This lid closes the top and upper sides of a pump controller's 418 mm long case and admits 12 l/s of room air at 0-40 °C to IP20; we need 2,000 a year. Measured from the rear edge, it rests on M4 threads at 11.5 mm, 86 mm either side of the centreline, and at 407.5 mm on the centreline; 6.5 mm below that seat, two rails with outer faces 192 mm apart have M4 threads at 11.5, 140, 268.5 and 397 mm, and the case walls start 14.2 mm below it. Air must enter ahead of a foam barrier that ends at 280 mm and reach fins whose mouths are at 375 mm, the width over 2.4 mm screw heads must pass a 201 mm opening, and the lid should be light, stand alcohol and measure 0.1 ohm or less to earth.

The opening and the rails leave little width for metal. I use 1.5 mm aluminium 5052-H32, turret-punched and folded. The inside is 192.4 mm wide, 0.2 mm clear of each rail. The outside is 195.4 mm, or 200.2 mm over the screw heads; 2 mm sheet would make that 201.2 mm and jam.

The cover holds about 130 cm³ of metal: 0.35 kg, against 1.0 kg in steel.

The sides end 0.4 mm above the case walls, so they never land on them before the top seats. The screw holes are 4.8 mm, which gives M4 screws play for folding errors, and those in the sides start 2.6 mm beyond the bend.

Air enters 72 slots of 20 x 4 mm, between 339 and 399 mm from the rear, around the mouths of the fins. They open about 5,500 mm², so the air moves at 0.012 / 0.0055 = 2.2 m/s. A 4 mm slot stops the 12.5 mm probe of IP20.

The model, in CadQuery:

```python
"""Cover. y = 0 is its rear edge, z = 0 the outside of its top, 1.5 mm above the seat.

TOP, SEAM_Z and COVER_SCREW_Z are heights from the underside of the case's feet.
"""

import cadquery as cq

WIDTH, HEIGHT, DEPTH = 195, 110, 418
SHEET, BEND_R = 1.5, 1.5
FOLD = SHEET + BEND_R
FOOT_H = 12
TOP = FOOT_H + HEIGHT
SEAM_Z, SEAM_GAP = 106.5, 0.4
M4_CLEAR = 4.8
SIDE_YS = [11.5 + 128.5 * i for i in range(4)]
COVER_SCREW_Z = SEAM_Z + 7.5
FRAME_SCREW_Y, TAB_X = 407.5, 86
TOP_SCREWS = [(-TAB_X, SIDE_YS[0]), (TAB_X, SIDE_YS[0]), (0, FRAME_SCREW_Y)]
COVER_PLAY = 0.2
VENT, VENT_PITCH, VENT_COUNT, VENT_Y = (20, 4), (22, 7), (8, 9), 369
COVER_WIDTH = WIDTH + 2 * COVER_PLAY
FLANGE_DEPTH = TOP - SEAM_Z - SEAM_GAP / 2


def block(width, height, radius):
    """A block standing on the flanges' lower edge, with its long top edges rounded."""
    return (
        cq.Workplane("XY", origin=(0, 0, -FLANGE_DEPTH))
        .box(width, DEPTH, height, centered=(True, False, False))
        .edges("|Y and >Z")
        .fillet(radius)
    )


vents = (
    cq.Workplane("XY")
    .center(0, VENT_Y)
    .rarray(*VENT_PITCH, *VENT_COUNT)
    .slot2D(*VENT)
    .extrude(-SHEET)
)
top_holes = cq.Workplane("XY").pushPoints(TOP_SCREWS).circle(M4_CLEAR / 2).extrude(-SHEET)
side_holes = (
    cq.Workplane("YZ")
    .pushPoints([(y, COVER_SCREW_Z - TOP) for y in SIDE_YS])
    .circle(M4_CLEAR / 2)
    .extrude(WIDTH, both=True)
)

result = (
    block(COVER_WIDTH, FLANGE_DEPTH, FOLD)
    .cut(block(COVER_WIDTH - 2 * SHEET, FLANGE_DEPTH - SHEET, BEND_R))
    .cut(vents)
    .cut(top_holes)
    .cut(side_holes)
)
```
